Motor and gears of a small button pusher sit in this frame. Datum: output axis y 0, z 0; arm's mid-plane x 0; all axes along x; mm.

- Output bush: 5.5 diameter, flange seated at x 6.4.
- Front pin: 1.5 x 12 at (y 6.89, z 1.22), from x 4.55; its gears start at x 6.62.
- Rear pin: 1 x 10 at (13.64, 1.22), from x 7.7; gears from x 9.97.
- Gear sizes: wheels on both pins 10.9 across; output gear 10.5 across, x 6.9 to 9.9.
- Motor: at (20.39, 1.22), face x 9.9, body 10 wide toward -x, 4 mm pilot, two M1.6 screws 9 apart along z.
- Lid: closes the case at x 16.65 and takes its fixings, for 1.7 thread-forming screws, from this part.
- Housing: floor z -5.5; 1.7 thread-forming screws along z at (x 0.9, y 8.7) and (12.6, -3.5). Close its 4.2 wide shaft notch, x 2.25 to 3.35, from the shaft up to z 8.5.
- Circuit board: rests on z 8.5.

Stall puts about 54 N on the front pin. 500,000 yearly.

Small teeth need true centres, so the bush seat and both pin holes are formed by one core, drawn along the axes. Glass-filled nylon, injection moulded, is stiff enough and takes the grease.

The 1.4 mm front plate steps back to a 1.3 mm motor plate. The motor then lies beside the step instead of adding its length to the gears.

The front pin sits in a hole 2 mm deep. Even with all 54 N there, the pressure is about 24 MPa over the full-diameter part. The pin holes are 0.01 mm tight, to locate only. The bush seat is 0.04 mm tight.

Two pillars take the lid's screws and two 1.2 mm dowels place it. A 1.2 mm roof carries the board, and an ear reaches over the inner housing screw. A tongue, 0.1 mm narrower than the notch, closes it and places the frame.

CAD program (CadQuery, mm):

```python
"""Gear frame. The brief's datum, the output axis, lies at y -10.7, z 7.7 here; x is the same."""

import math
import cadquery as cq

TAPE_T = 1
DRAFT = 0.5
LEAN = math.tan(math.radians(DRAFT))
SLOT_W = 4.5
FLOOR_T = 1.2
FLOOR_Z = TAPE_T + FLOOR_T
LEAD_IN, MARGIN = 0.3, 0.2  # chamfer of seats, bores and shaft ends; by which features overlap or stand clear
PIVOT = (-10.7, 7.7)  # y, z
FINE = 0.3
COARSE = 0.4
PINION_TEETH, WHEEL_TEETH, OUTPUT_TEETH = 10, 35, 25
FINE_CENTRES = FINE * (PINION_TEETH + WHEEL_TEETH) / 2
LAST_CENTRES = COARSE * (PINION_TEETH + OUTPUT_TEETH) / 2
TRAIN_RISE = 10  # degrees from the pivot up to the front pin
FRONT_PIN = (PIVOT[0] + LAST_CENTRES * math.cos(math.radians(TRAIN_RISE)), PIVOT[1] + LAST_CENTRES * math.sin(math.radians(TRAIN_RISE)))
REAR_PIN = (FRONT_PIN[0] + FINE_CENTRES, FRONT_PIN[1])
MOTOR_AT = (REAR_PIN[0] + FINE_CENTRES, REAR_PIN[1])
FRONT_DOWEL, REAR_DOWEL = dict(d=1.5, length=12, floor=4.55), dict(d=1, length=10, floor=7.7)
PIN_TIGHT = 0.01
OUTPUT_W, WHEEL_W, LAYER_GAP, END_PLAY, GEAR_PLAY = 3, 1.25, 0.35, 0.1, 0.07
OUTPUT_X = 6.9
WHEEL_4_X = OUTPUT_X + OUTPUT_W + LAYER_GAP
WHEEL_3_X = WHEEL_4_X + WHEEL_W + LAYER_GAP
WHEEL_2_X = WHEEL_3_X + WHEEL_W + LAYER_GAP
WHEEL_1_X = WHEEL_2_X + WHEEL_W + LAYER_GAP
OVERHANG = LAYER_GAP - GEAR_PLAY  # of a pinion past the wheel that it drives
PINION_4_L, PINION_L = (w + LAYER_GAP + OVERHANG for w in (OUTPUT_W, WHEEL_W))
PLATE_X, PLATE_T, CASE_TOP_Z, CASE_WALL = 3.6, 1.4, 16.2, 1.2
CASE_FRONT_Y, CASE_STEP_Y, CASE_REAR_Y, STEP_T, SILL_Y, SILL_T = -16.6, 4.4, 15.2, 1.1, -7.2, 1.05
MOTOR_X, MOTOR_PLATE_T = OUTPUT_X + OUTPUT_W, 1.3
LID_X = WHEEL_1_X + WHEEL_W + LAYER_GAP
LID_T = 1.2
PILLARS, PILLAR_R = [(-8.5, 14.5), (13, 11.2)], 1.7
DOWELS, DOWEL_POST_R, DOWEL_D = [(-0.4, 14.8), (13.2, 4.6)], (1.1, 1.5), 1.2
PIN_BOSS_R = (1.8, 1.3)
BUSH_BOSS_R = 3.8
PINION_RELIEF_R = 2.2
NOTCH_W, TONGUE_PLAY = 4.2, 0.1  # the shaft goes down this notch in the housing; the frame's tongue closes it up to the board
EAR_X, EAR_W = -1.2, 4.4
JOURNAL_D = 4
BUSH_TIGHT = 0.04
FLANGE_T = 0.4
MAIN_BUSH = dict(bore=JOURNAL_D, outer=5.5, flange=7, length=3)
MOTOR_PILOT_D = 4
MOTOR_HOLES = 9
MOTOR_PILOT_PLAY = 0.08
M_CLEAR = 1.8
TAPPING_CLEAR = 1.9
PILOT_D = 1.35
BOSSES = [(0.9, -2), (12.6, -14.2)]
SINK_ANGLE = 82


def across(x):
    """A workplane square to the arm's axis, with y and z as its coordinates."""
    return cq.Workplane("YZ", origin=(x, 0, 0))


plate_in, motor_in = PLATE_X + PLATE_T, MOTOR_X + MOTOR_PLATE_T
step_out = CASE_STEP_Y + (MOTOR_X - PLATE_X) * LEAN
front_boss_x, rear_boss_x = WHEEL_4_X - PINION_4_L - GEAR_PLAY, WHEEL_3_X - PINION_L - GEAR_PLAY
bush_boss_x = OUTPUT_X - END_PLAY - FLANGE_T
roof_z = CASE_TOP_Z - CASE_WALL

# Front plate, step and motor plate
frame = (
    cq.Workplane("XY", origin=(0, 0, FLOOR_Z))
    .polyline([(PLATE_X, CASE_FRONT_Y), (plate_in, CASE_FRONT_Y), (plate_in, CASE_STEP_Y - STEP_T), (motor_in, step_out - STEP_T),
               (motor_in, CASE_REAR_Y), (MOTOR_X, CASE_REAR_Y), (MOTOR_X, step_out), (PLATE_X, CASE_STEP_Y)])
    .close()
    .extrude(CASE_TOP_Z - FLOOR_Z)
)

# Roof and sill, out to the lid
for front_y, low_z in ((CASE_FRONT_Y, roof_z), (SILL_Y, FLOOR_Z + SILL_T + PLATE_T * LEAN - 2 * CASE_WALL)):
    length = CASE_STEP_Y - MARGIN - front_y
    frame = frame.union(
        across(PLATE_X)
        .moveTo(front_y + length / 2, low_z + CASE_WALL)
        .rect(length, 2 * CASE_WALL)
        .extrude(LID_X - PLATE_X, taper=DRAFT)
    )

# Bosses for the bush and the pins, pillars and dowel posts
posts = [(PIVOT, BUSH_BOSS_R, plate_in, bush_boss_x), (FRONT_PIN, PIN_BOSS_R[0], plate_in, front_boss_x), (REAR_PIN, PIN_BOSS_R[1], plate_in, rear_boss_x),
         (PILLARS[0], PILLAR_R, plate_in, LID_X), (PILLARS[1], PILLAR_R, motor_in, LID_X), (DOWELS[0], DOWEL_POST_R[0], plate_in, LID_X), (DOWELS[1], DOWEL_POST_R[1], motor_in, LID_X)]
for at, radius, start, end in posts:
    frame = frame.union(across(start).moveTo(*at).circle(radius).extrude(end - start, taper=DRAFT))
frame = (
    frame.union(across(LID_X).pushPoints(DOWELS).circle(DOWEL_D / 2).extrude(LID_T - END_PLAY))
    .edges(">X")
    .chamfer(LEAD_IN)
)

# Ear over the inner boss
frame = frame.union(
    cq.Workplane("XZ", origin=(0, BOSSES[0][1], 0))
    .polyline([(EAR_X, roof_z + (PLATE_X - EAR_X) * LEAN), (PLATE_X, roof_z), (PLATE_X, CASE_TOP_Z), (EAR_X, CASE_TOP_Z)])
    .close()
    .extrude(EAR_W / 2, both=True)
)

# Tongue that closes the shaft's notch and places the frame
tongue_l = SLOT_W / 2 + TONGUE_PLAY - PLATE_X
tongue = (
    across(PLATE_X)
    .moveTo(PIVOT[0], (PIVOT[1] + CASE_TOP_Z) / 2)
    .rect(NOTCH_W - TONGUE_PLAY, CASE_TOP_Z - PIVOT[1])
    .extrude(tongue_l)
    .cut(across(PLATE_X).moveTo(*PIVOT).circle(MAIN_BUSH["outer"] / 2 + MARGIN).extrude(tongue_l))
)
frame = frame.union(tongue)

# Trim to the floor and the top of the case
frame = frame.intersect(cq.Workplane("XY", origin=(0, 0, FLOOR_Z)).rect(100, 100).extrude(CASE_TOP_Z - FLOOR_Z))

# Room for the third pinion
frame = frame.cut(across(rear_boss_x).moveTo(*REAR_PIN).circle(PINION_RELIEF_R).extrude(2 * MOTOR_PLATE_T))

# Seats and holes
frame = (
    frame.copyWorkplane(across(bush_boss_x))
    .pushPoints([PIVOT])
    .cskHole(MAIN_BUSH["outer"] - BUSH_TIGHT, MAIN_BUSH["outer"] + 2 * LEAD_IN, SINK_ANGLE, bush_boss_x - PLATE_X)
)
for at, top, dowel in ((FRONT_PIN, front_boss_x, FRONT_DOWEL), (REAR_PIN, rear_boss_x, REAR_DOWEL)):
    frame = (
        frame.copyWorkplane(across(top))
        .pushPoints([at])
        .cskHole(dowel["d"] - PIN_TIGHT, dowel["d"] + 2 * LEAD_IN, SINK_ANGLE, top - dowel["floor"])
    )
motor_face = cq.Plane(origin=(MOTOR_X, *MOTOR_AT), xDir=(0, 1, 0), normal=(-1, 0, 0))
frame = (
    frame.copyWorkplane(cq.Workplane(motor_face))
    .pushPoints([(0, 0)])
    .cskHole(MOTOR_PILOT_D + MOTOR_PILOT_PLAY, MOTOR_PILOT_D + 2 * LEAD_IN, SINK_ANGLE, MOTOR_PLATE_T)
    .pushPoints([(0, -MOTOR_HOLES / 2), (0, MOTOR_HOLES / 2)])
    .hole(M_CLEAR, MOTOR_PLATE_T)
)
frame = (
    frame.copyWorkplane(across(LID_X))
    .pushPoints(PILLARS)
    .cskHole(PILOT_D, TAPPING_CLEAR, SINK_ANGLE, LID_X - motor_in)
)
frame = (
    frame.copyWorkplane(cq.Workplane("XY", origin=(0, 0, CASE_TOP_Z)))
    .pushPoints(BOSSES)
    .hole(TAPPING_CLEAR, CASE_WALL)
)

result = frame
```
